- Carries the idler pulley of a toothed-belt drive and lets the belt be tensioned.
- Datum: the front face of the aluminium beam that holds it; distances run forward from there.
- Beam: 6.35 mm thick, with a slot 12 mm long and 6.6 mm wide.
- Pulley: belt centre at 16.25 mm; rear flange, 43 mm across, at 10.0 mm.
- Bearings: two of type 625 (5 x 16 x 5 mm) side by side in the pulley, from 11.25 to 21.25 mm.
- A guard plate stands 25.0 mm out; stay clear of it.
- Load: 90 N from the belt's two strands, at up to 500 rpm.
- Indoors, no lubrication. 120 a year.

Everything but two spanner flats is round and on one axis, so the axle is turned from 303 stainless bar, which cuts freely and needs no plating on its fits.

The bearing seat is 4.99 mm in diameter and 10 mm long. An 8 mm collar behind it touches only the inner ring, and a groove in front takes a 4 mm E-clip. The end stands 23.75 mm out, 1.25 mm short of the guard.

A 16 mm flange bridges the 6.6 mm slot and sets the belt's distance from the beam. It ends 0.75 mm behind the pulley. The M6 thread is 16 mm long, for the beam, a washer and a lock nut; with the nut loose, the axle slides 3 mm each way. A flange left round would let the axle turn with the lock nut, and the nut couldn't be tightened reliably. So the flange has two milled flats, 13 mm apart and over its full length of 9.25 mm, for an open spanner between beam and pulley.

At the collar the belt's lever is 5 mm: 90 N x 5 mm over 12.2 mm³ gives 37 MPa.

The part in build123d (millimetres):

```python
"""Idler axle. Z runs back toward the beam, whose front face lies at z = 21; z = 0 is the belt's front edge."""

from build123d import *

PLATE_1_4 = 6.35
BELT_W = 9.5
BELT_S = 729
BEAM_S = 750
FLATS = 13  # across the flange, for an open spanner


def turned(profile, mode=Mode.ADD):
    """A profile of (radius, z) revolved about Z."""
    with BuildSketch(Plane.XZ, mode=Mode.PRIVATE) as section:
        Polygon(*profile, align=None)
    revolve(section.sketch, Axis.Z, mode=mode)


MOTOR_SEAT = BEAM_S + PLATE_1_4 - BELT_S

seat, clip, shoulder = MOTOR_SEAT - PLATE_1_4, BELT_W / 2 - 5, BELT_W / 2 + 5
with BuildPart() as axle:
    turned([(0, clip - 2.5), (2.2, clip - 2.5), (2.495, clip - 2.2), (2.495, clip - 0.8), (2, clip - 0.8), (2, clip), (2.495, clip), (2.495, shoulder),
            (4, shoulder), (4, shoulder + 2), (8, shoulder + 2), (8, seat), (3, seat), (3, seat + 15.4), (2.4, seat + 16), (0, seat + 16)])
    with Locations(*[(k * (FLATS / 2 + 2), 0, (shoulder + 2 + seat) / 2) for k in (-1, 1)]):
        Box(4, 16, seat - shoulder, mode=Mode.SUBTRACT)  # runs out 1 mm past both ends of the flange

result = axle.part
```
